A solenoid valve that comes off for service has to seal on the base of a mass flow controller, against oxygen with ozone at up to 3 bar absolute and with a leak under 1e-9 scc/s of helium. The seal lies in a 30 mm recess around an 18 mm gas chamber, between two stainless vee ridges on the same 24.4 mm circle, each with a crest 0.1 mm wide. When the valve stops metal to metal, the crests are 0.62 ± 0.04 mm apart; four screws supply 14 kN to bring them there, and new units take 1,000 seals a year, with a fresh one at each service.

Ozone attacks many rubbers and helium permeates them, so the seal is a flat ring of annealed nickel, soft enough for the stainless ridges to bite. Biting it takes an estimated 9 kN, still to be tested, out of the 14 kN available.

Thickness matters most. At 0.70 mm the ring is 0.08 mm thicker than the gap, which gives a bite of 0.04 mm in each face. It is cut from 0.76 mm sheet and lapped to ±0.005 mm, so with the crests' ±0.04 mm the total bite stays between 0.035 and 0.125 mm. A ring held only to ±0.05 mm could meet the widest gap with no bite at all.

The outside diameter of 29.8 mm centres it in the recess with 0.1 mm to spare all round. The 21.8 mm bore leaves 1.3 mm of metal inside the ridges and keeps the chamber open.

The model, in CadQuery:

```python
"""Valve gasket."""

import cadquery as cq

GASKET_T = 0.7
VALVE_RECESS = 30
VALVE_RIDGE = 24.4
PLAY = 0.2

outer = VALVE_RECESS - PLAY
inner = VALVE_RIDGE - 2.6
height = GASKET_T

result = (
    cq.Workplane("XY")
    .circle(outer / 2)
    .circle(inner / 2)
    .extrude(height)
)
```
